Design the raised top trim of a small wind-up toy rover, 200,000 a year, which covers an opening in the roof and carries a dish aerial. Measured from the winding shaft's axis (y to the rear) and the roof's top face, the opening is 20.8 mm wide and runs from y -21 to 19.5; the 1 mm roof is flat over x ±18, y -24 to 26, less front corners cut from (±15, -24) to (±18, -21), and has four 2.1 mm holes at (±12.4, -11.5) and (±12.4, 11.4), while the motor's top bearing rises 0.7 mm above it within 8 mm of the axis. An 8.6 mm knob already on the shaft must pass through as the part goes on, the dish's upright 3.8 mm stem stands at y -17 from 3.5 to 7.2 mm up, its last 1.1 mm cut to 2.6 mm across two side flats, and the part must bear 45 N pressed down and 10 N sideways on the dish, 11.6 mm above the top of its socket.

The part has to bridge a wide opening, let a knob through and hold a stem upright. It is moulded in ABS, so that it can be cemented to the roof and the dish to it. The walls are about 1.15 mm, and one core hollows the plinth, the instrument box and the dish's foot.

Pegs of 2 mm drop into the roof's holes. Two ribs at x ±11.7 stand on the roof just outside the opening. They cut the unsupported span from 28.9 to 22.3 mm under the 45 N push.

The collar's bore is 9.4 mm, which leaves 0.4 mm all round the knob. The dish's socket is round for 2.6 mm, then narrows to two flats, which stop the stem and line it up fore and aft. Its neck is 5.8 mm at the root, with six gussets; without them, 10 N on the dish gives about 9 MPa there. Panel lines 0.25 mm deep are for looks.

The model, in FreeCAD:

```python
"""Deck. The origin is on the winding shaft's axis, 29 mm below the roof's top face (TOP_Z); y runs to the rear, z up."""

import math
import FreeCAD as App
import Part
from FreeCAD import Vector

DRAFT = 1
SIDES = (1, -1)
LEAD_IN, CEMENT_GAP = 0.3, 0.1
TOP_Z = 29
LINE_W, LINE_DEPTH = 0.4, 0.25
DECK = [(11.7, -22.8), (15.6, -18.5), (15.6, 22), (12.4, 25.2)]
DECK_Z, DECK_DRAFT, DECK_EDGE = 31.4, 4, 0.3
DECK_WALL = 1.15
PLINTH_W, PLINTH_L, PLINTH_H, PLINTH_BEVEL_H, PLINTH_BEVEL = 20, 15, 1.7, 0.8, 1.4
COLLAR_D, COLLAR_BORE, COLLAR_Z = 11.8, 9.4, 35
BOX_W, BOX_L, BOX_Y, BOX_H, BOX_EDGE = 22.6, 8.4, 18.2, 2.2, 0.5
STUD_X, STUD_D, STUD_Z, STUD_RING_D, STUD_RING_H = 6.7, 2.4, 36.6, 5, 0.5
HATCH_W, HATCH_L, HATCH_H, HATCH_DOT_D = 4.6, 6.6, 0.4, 0.8
HATCH_DOTS = [(-1.2, -1.4), (1.2, -1.4), (0, -2.4)]
HATCH_WINDOW_Y, HATCH_WINDOW_W, HATCH_WINDOW_L = 1.7, 3.2, 1.6
HATCH_LINES = [[(1.7, 18.5), (0, 17.2)]]
BOX_LINES, BOX_DIMPLE_AT = [[(8.7, 16.2), (10.2, 14.9)]], (9.7, 21)
LUG_X, LUG_Y, LUG_W, LUG_L, LUG_H = 12.4, 16.2, 2.6, 2.2, 0.9
PIPE_Y, PIPE_W, PIPE_L, PIPE_H, PIPE_CLIPS_X = 13, 0.7, 19, 0.4, (1.3, 6.7, 9.3)
DECK_LINES = [
    [(4.4, -21.8), (4.4, -20.2), (5.4, -18.4), (5.4, -14.6), (4.3, -12.6), (4.3, -8)],
    [(6.4, -21.8), (6.4, -16), (7.3, -15.2), (7.3, -11)], [(7.3, -13.6), (14.8, -13.6)],
    [(12.2, -9.5), (12.2, -6.5), (10.9, -5), (10.9, 2.8)], [(14.7, -5), (12.7, -1.3), (12.7, 4.6), (10.6, 4.6)],
    [(10.6, 7), (12.5, 7)], [(11.5, -18), (12.8, -16.4)],
    [(4.3, -9.6), (3, -9.6), (2, -8.6), (0, -8.6)], [(3, 8.2), (3, 10.8), (7, 10.8)]]
DECK_RINGS = [(7.3, -9.8, 1.2), (12.2, -10.2, 0.7), (13.3, 7, 0.8)]
PEG_AT, PEG_D, PEG_L = [(12.4, -11.5), (12.4, 11.4)], 2, 1.4
PROP_X, PROP_L, PROP_T = 11.7, 15, 1.1  # ribs that carry the plinth
FOOT_Y, FOOT_R, FOOT_H, FOOT_RIM, FOOT_DIP = -17, 4.9, 2.6, 0.7, 0.4
NECK_D, NECK_Z, GUSSET_T = 5.8, 36.2, 0.9
STEM_D = 3.8
STEM_L, STEM_FLAT, STEM_FLAT_L = 3.7, 1.3, 1.1  # the whole stem stands in the neck, and two flats clock and stop it
END_PLAY = 0.15


def both(points):
    """The points and their mirror images on the other side."""
    return [(side * x, y) for x, y in points for side in SIDES]


def outline(points):
    """The points, closed with their mirror image."""
    return [*points, *[(-x, y) for x, y in reversed(points)]]


def rectangle(w, l, x=0, y=0):
    return [(x - w / 2, y - l / 2), (x + w / 2, y - l / 2), (x + w / 2, y + l / 2), (x - w / 2, y + l / 2)]


def hexagon(r, y):
    return [(r * math.cos(math.radians(a)), y + r * math.sin(math.radians(a))) for a in range(0, 360, 60)]


def inset(points, distance):
    """Moves the sides of a convex, counter-clockwise polygon inwards."""
    corners = []
    for (x0, y0), (x, y), (x1, y1) in zip(points[-1:] + points[:-1], points, points[1:] + points[:1]):
        a = Vector(x - x0, y - y0, 0).normalize()
        b = Vector(x1 - x, y1 - y, 0).normalize()
        k = distance / (1 + a.dot(b))
        corners.append((x - k * (a.y + b.y), y + k * (a.x + b.x)))
    return corners


def polygon(points, z):
    corners = [Vector(x, y, z) for x, y in points]
    return Part.makePolygon(corners + corners[:1])


def tapered(points, z, height, taper):
    """A drafted block on a convex, counter-clockwise polygon at height z; a negative height runs down."""
    solid = Part.makeBox(100, 100, abs(height), Vector(-50, -50, min(z, z + height)))
    tilt = App.Rotation(Vector(1, 0, 0), -taper if height > 0 else taper)
    for (x0, y0), (x1, y1) in zip(points, points[1:] + points[:1]):
        # Trim away all that lies outside this side
        turn = App.Rotation(Vector(0, 0, 1), math.degrees(math.atan2(y1 - y0, x1 - x0)))
        waste = Part.makeBox(200, 200, 200, Vector(-100, -200, -100))
        waste.Placement = App.Placement(Vector(x0, y0, z), turn * tilt)
        solid = solid.cut(waste)
    return solid.Solids[0]


def tapered_disc(x, y, d, z, height, taper):
    """A drafted round at height z; a negative height runs down."""
    end_r = d / 2 - abs(height) * math.tan(math.radians(taper))
    return Part.makeCone(d / 2, end_r, abs(height), Vector(x, y, z), Vector(0, 0, 1 if height > 0 else -1))


def block(w, l, h, x, y, z):
    """A box centred on x and y that stands on height z."""
    return Part.makeBox(w, l, h, Vector(x - w / 2, y - l / 2, z))


def panel_lines(lines, z, rings=()):
    """Engraved lines and rings, the same on both sides."""
    cutters = []
    for side in SIDES:
        for line in lines:
            points = [Vector(side * x, y, 0) for x, y in line]
            for a, b in zip(points, points[1:]):
                run = b - a
                cutter = block(run.Length + LINE_W / 2, LINE_W, LINE_DEPTH, 0, 0, z - LINE_DEPTH)
                cutter.rotate(Vector(0, 0, 0), Vector(0, 0, 1), math.degrees(math.atan2(run.y, run.x)))
                cutter.translate((a + b) * 0.5)
                cutters.append(cutter)
        for x, y, r in rings:
            at = Vector(side * x, y, z - LINE_DEPTH)
            cutters.append(Part.makeCylinder(r + LINE_W / 2, LINE_DEPTH, at).cut(
                Part.makeCylinder(r - LINE_W / 2, LINE_DEPTH, at)))
    return cutters[0].multiFuse(cutters[1:]).removeSplitter()


def edges_at(shape, z):
    return [e for e in shape.Edges if all(abs(v.Z - z) < 1e-4 for v in e.Vertexes)]


def flatted(d, flats, y, z, height):
    """A round with two flats."""
    return Part.makeCylinder(d / 2, height, Vector(0, y, z)).common(block(flats, 2 * d, height, 0, y, z))


def deck_room():
    """The hollow under the deck, its plinth, its instrument box and the dish's foot."""
    under = DECK_Z - DECK_WALL
    room = tapered(inset(outline(DECK), DECK_WALL), TOP_Z, under - TOP_Z, DECK_DRAFT)
    hollows = [
        rectangle(PLINTH_W - 2 * DECK_WALL, PLINTH_L - 2 * DECK_WALL),
        rectangle(BOX_W - 2 * DECK_WALL, BOX_L - 2 * DECK_WALL, 0, BOX_Y),
        hexagon(FOOT_R - DECK_WALL - LINE_DEPTH, FOOT_Y)]
    return room.multiFuse([tapered(points, under, BOX_H, DECK_DRAFT) for points in hollows]).removeSplitter()


under, plinth_z, box_z, foot_z = DECK_Z - DECK_WALL, DECK_Z + PLINTH_H, DECK_Z + BOX_H, DECK_Z + FOOT_H
studs = both([(STUD_X, BOX_Y)])

deck = tapered(outline(DECK), TOP_Z, DECK_Z - TOP_Z, DECK_DRAFT)
deck = deck.makeFillet(DECK_EDGE, edges_at(deck, DECK_Z))
deck = deck.cut(panel_lines(DECK_LINES, DECK_Z, DECK_RINGS))

# Pipe with its clips, and the lugs beside the instrument box
details = [block(PIPE_L, PIPE_W, PIPE_H, 0, PIPE_Y, DECK_Z)]
for x, y in both([(x, PIPE_Y) for x in PIPE_CLIPS_X]):
    details.append(block(PIPE_W, 2 * PIPE_W, PIPE_H, x, y, DECK_Z))
for x, y in both([(LUG_X, LUG_Y)]):
    details.append(tapered(rectangle(LUG_W, LUG_L, x, y), DECK_Z, LUG_H, 15))
deck = deck.multiFuse(details).removeSplitter()

# Instrument box with its hatch and two studs
box = tapered(rectangle(BOX_W, BOX_L, 0, BOX_Y), DECK_Z, BOX_H, DECK_DRAFT)
box = box.makeChamfer(BOX_EDGE, edges_at(box, box_z))
box = box.fuse(block(HATCH_W, HATCH_L, HATCH_H, 0, BOX_Y, box_z))
hatch_floor = box_z + HATCH_H - LINE_DEPTH
for x, y in HATCH_DOTS:
    box = box.cut(Part.makeCylinder(HATCH_DOT_D / 2, LINE_DEPTH, Vector(x, BOX_Y + y, hatch_floor)))
box = box.cut(block(HATCH_WINDOW_W, HATCH_WINDOW_L, LINE_DEPTH, 0, BOX_Y + HATCH_WINDOW_Y, hatch_floor))
box = box.cut(panel_lines(HATCH_LINES, box_z + HATCH_H))
box = box.cut(panel_lines(BOX_LINES, box_z, [(STUD_X, BOX_Y, (STUD_RING_D + LINE_W) / 2 + 0.1)]))
for x, y in both([BOX_DIMPLE_AT]):
    box = box.cut(Part.makeCylinder(HATCH_DOT_D / 2, LINE_DEPTH, Vector(x, y, box_z - LINE_DEPTH)))
for x, y in studs:
    stud = tapered_disc(x, y, STUD_D, box_z, STUD_Z - box_z, 2 * DRAFT)
    stud = stud.makeFillet(BOX_EDGE, edges_at(stud, STUD_Z))
    box = box.multiFuse([tapered_disc(x, y, STUD_RING_D, box_z, STUD_RING_H, 20), stud])
deck = deck.fuse(box).removeSplitter()

# Bevelled plinth and the collar round the winding shaft
sections = []
for z, step in ((DECK_Z, 0), (plinth_z, PLINTH_H * math.tan(math.radians(DECK_DRAFT))), (plinth_z + PLINTH_BEVEL_H, PLINTH_BEVEL)):
    sections.append(polygon(rectangle(PLINTH_W - 2 * step, PLINTH_L - 2 * step), z))
plinth = Part.makeLoft(sections, True, True)
collar = tapered_disc(0, 0, COLLAR_D, plinth_z, COLLAR_Z - plinth_z, DECK_DRAFT)
collar = collar.makeFillet(DECK_EDGE, edges_at(collar, COLLAR_Z))
deck = deck.fuse(plinth.fuse(collar)).removeSplitter()

# Hexagonal foot of the dish, sunk inside its rim, with six gussets round its neck
foot = tapered(hexagon(FOOT_R, FOOT_Y), DECK_Z - LINE_DEPTH, FOOT_H + LINE_DEPTH, 2 * DRAFT)
foot = foot.cut(tapered(hexagon(FOOT_R - FOOT_RIM, FOOT_Y), foot_z, -FOOT_DIP, DECK_DRAFT))
neck = [tapered_disc(0, FOOT_Y, NECK_D, foot_z - FOOT_DIP, NECK_Z - foot_z + FOOT_DIP, 2 * DRAFT)]
toe, top = FOOT_R - GUSSET_T / 2, NECK_D / 2
profile = [(-toe, 0), (-toe, -FOOT_DIP), (toe, -FOOT_DIP), (toe, 0), (top, NECK_Z - foot_z), (-top, NECK_Z - foot_z), (-toe, 0)]
for angle in (0, 60, 120):
    wire = Part.makePolygon([Vector(x, -GUSSET_T / 2, z) for x, z in profile])
    gusset = Part.Face(wire).extrude(Vector(0, GUSSET_T, 0))
    gusset.rotate(Vector(0, 0, 0), Vector(0, 0, 1), angle)
    gusset.translate(Vector(0, FOOT_Y, foot_z))
    neck.append(gusset)
foot = foot.multiFuse(neck).removeSplitter()
deck = deck.fuse(foot).removeSplitter()

# Hollow underside, pegs, ribs beside the plinth and the dish's socket
deck = deck.cut(deck_room())
supports = []
for x, y in both(PEG_AT):
    peg = tapered_disc(x, y, PEG_D, under, TOP_Z - PEG_L - under, DRAFT / 2)
    supports.append(peg.makeChamfer(LEAD_IN, edges_at(peg, TOP_Z - PEG_L)))
for x, y in both([(PROP_X, 0)]):
    supports.append(tapered(rectangle(PROP_T, PROP_L, x, y), under, TOP_Z - under, DRAFT))
deck = deck.multiFuse(supports).removeSplitter()
deck = deck.cut(tapered_disc(0, 0, COLLAR_BORE, under + BOX_H, COLLAR_Z - under - BOX_H, -DRAFT))
deck = deck.cut(tapered_disc(0, FOOT_Y, STEM_D + CEMENT_GAP, NECK_Z, STEM_FLAT_L - STEM_L, DRAFT / 2))
deck = deck.cut(flatted(STEM_D + CEMENT_GAP / 2, 2 * STEM_FLAT + CEMENT_GAP, FOOT_Y, under, NECK_Z - under))
deck = deck.cut(tapered_disc(0, FOOT_Y, STEM_D + CEMENT_GAP + 2 * END_PLAY, NECK_Z, -1.5 * END_PLAY, 45))

result = deck.removeSplitter()
Part.show(result)
```
